- The shroud guards a turning ring and covers four mounting screws on a robot tool changer. It must lift off upwards to reach them.
- Datum: changer axis and mounting face; x to the front.
- Body: round tower of radius 39 mm, 41 mm high, on a 75 mm square foot 8 mm thick.
- Screw heads: 8.5 mm across, 5 mm high, on the foot at x and y = ±31.
- Turning ring: radius up to 38.4 mm, between heights 41 and 45.9.
- Cup rim: 68 mm across, top at 49.45; a tool plate lands on it.
- Air fittings: 12.5 mm across, at height 25, in pairs 14 mm apart on the front and both sides. They must stay reachable.
- Drive housing: 50 mm wide, running backwards, with an M2.5 thread in each side at x = -38, height 32.5. Its lid, equally wide and up to 50.8 high, covers the back of the ring and the lever that drives it.
- Splashes and dust; 400 a year.

One piece does both jobs: a collar over the ring, and four corner caps joined to it by struts. The caps then need no screws of their own; two M2.5 screws through side tabs hold everything.

At 400 a year, laser-sintered PA12 avoids a mould that would need slides for the caps and tabs. It needs no draft, only 0.25 mm of play round the body.

The collar has a radius of 41 mm and a 1.4 mm wall. Its rounded inside clears the upper edge of the centred ring by about 0.5 mm. Its top lies at 48.9, 0.55 mm below the cup's rim, so the tool always lands on steel.

The struts stand at 45°, 16.5 mm wide, between the fittings. The caps end at height 18, 0.75 mm below the fittings' edge, and are hollowed to 13.4 over the screw heads.

The part in CadQuery (millimetres):

```python
"""Shroud."""

import math

import cadquery as cq

FACE_Z = 49.45  # coupling face
DECK_Z = FACE_Z - 11  # seam under lid and collar
GAP = 0.25  # play round the sintered covers
UP = (True, True, False)

FOOT, FOOT_H, FOOT_R = 75, 8, 9
TOWER_R = 39
BLEND_R = 6.5
BOX_END, BOX_W = -78, 50  # drive compartment
MOUNT_PITCH = 62
WELL_R = 3.5
M25_CLEAR = 2.9
TAB_HEAD = 4.7
RIM_D = 68
CUP_DEPTH = 12
BALL_Z = FACE_Z - CUP_DEPTH / 2
RING_T = 4.8
RING_PLAY = 0.05
RING_Z = BALL_Z - RING_T / 2
TOWER_Z = RING_Z - RING_PLAY
LID_TOP = 50.8
COLLAR_R, COLLAR_TOP, COLLAR_EDGE, COLLAR_WALL = 41, FACE_Z - 0.55, 5.5, 1.4
CEILING_Z = COLLAR_TOP - COLLAR_WALL
STRUT_W, CAP_TOP, CAP_EDGE, CAP_FROM = 16.5, 18, 5.5, 14
TAB_END, TAB_Y, TAB_BOTTOM, TAB_SCREW_X, TAB_SCREW_Z = -41, 27.5, 29, -38, 32.5


def box_side(z, half_width, blend, c, r):
    """Half the compartment's outline, blended into an arc of radius r about (-c, c)."""
    dy = half_width + blend - c
    dx = math.sqrt((r + blend) ** 2 - dy**2)
    k = r / (r + blend)
    return (
        cq.Workplane(origin=(0, 0, z))
        .moveTo(BOX_END, 0)
        .lineTo(BOX_END, half_width)
        .lineTo(-c - dx, half_width)
        .tangentArcPoint((-c - k * dx, c + k * dy), relative=False)
    )


def foot_prism(z0, z1):
    side, c = FOOT / 2, FOOT / 2 - FOOT_R
    return (
        box_side(z0, BOX_W / 2, BLEND_R, c, FOOT_R)
        .tangentArcPoint((-c, side), relative=False)
        .lineTo(c, side)
        .tangentArcPoint((side, c), relative=False)
        .lineTo(side, 0)
        .mirrorX()
        .extrude(z1 - z0)
    )


def tower_prism(height, grow=0):
    return (
        box_side(0, BOX_W / 2 + grow, BLEND_R - grow, 0, TOWER_R + grow)
        .tangentArcPoint((TOWER_R + grow, 0), relative=False)
        .mirrorX()
        .extrude(height)
    )


def ring_room(floor):
    """The room under the collar in which the cam ring turns."""
    room = (
        cq.Workplane(origin=(0, 0, floor))
        .circle(COLLAR_R - COLLAR_WALL)
        .extrude(CEILING_Z - floor)
        .faces(">Z")
        .edges()
        .fillet(3.4)
    )
    return room.union(cq.Workplane().circle(RIM_D / 2 + GAP).extrude(LID_TOP))


caps = (
    foot_prism(FOOT_H, CAP_TOP)
    .faces(">Z")
    .edges()
    .fillet(CAP_EDGE)
    .cut(cq.Workplane().box(2 * CAP_FROM, 2 * FOOT, CAP_TOP, centered=UP))
    .cut(cq.Workplane().box(2 * FOOT, 2 * CAP_FROM, CAP_TOP, centered=UP))
)
for way in (45, -45):
    # room for the mounting screws' heads
    caps = caps.cut(
        cq.Workplane(origin=(0, 0, FOOT_H))
        .slot2D(MOUNT_PITCH * math.sqrt(2) + 9, 9, way)
        .extrude(5.4)
    )

tabs = (
    cq.Workplane(origin=(TAB_END, 0, TAB_BOTTOM))
    .box(-TAB_END, 2 * TAB_Y, COLLAR_TOP - TAB_BOTTOM, centered=(False, True, False))
    .edges("|Y and <X")
    .fillet(2.5)
    .faces("|Y")
    .edges("not >X")
    .fillet(1)
)

strut_h = DECK_Z - CAP_TOP + 1
strut = cq.Workplane(origin=(0, 0, CAP_TOP - 1)).box(3 * COLLAR_R, STRUT_W, strut_h, centered=UP)
struts = (
    strut.rotate((0, 0, 0), (0, 0, 1), 45)
    .union(strut.rotate((0, 0, 0), (0, 0, 1), -45))
    .intersect(cq.Workplane(origin=(0, 0, CAP_TOP - 1)).circle(COLLAR_R).extrude(strut_h))
)

compartment = (
    cq.Workplane(origin=(BOX_END - GAP, 0, 0))
    .box(GAP - BOX_END, BOX_W + 2 * GAP, LID_TOP, centered=(False, True, False))
    .edges("|Z and >X")
    .fillet(WELL_R)
)

shroud = (
    cq.Workplane(origin=(0, 0, DECK_Z))
    .circle(COLLAR_R)
    .extrude(COLLAR_TOP - DECK_Z)
    .faces(">Z")
    .edges()
    .fillet(COLLAR_EDGE)
    .union(struts)
    .union(caps)
    .union(tabs)
    .cut(ring_room(TOWER_Z - GAP))
    .cut(tower_prism(TOWER_Z + GAP, GAP))
    .cut(compartment)
)
# seats for countersunk M2.5 screws
for plane, side in (("XZ", -1), ("ZX", 1)):
    seat = cq.Workplane(plane, origin=(TAB_SCREW_X, side * TAB_Y, TAB_SCREW_Z))
    shroud = (
        shroud.copyWorkplane(seat)
        .pushPoints([(0, 0)])
        .cskHole(M25_CLEAR, TAB_HEAD, 90, depth=3)
    )

result = shroud
```
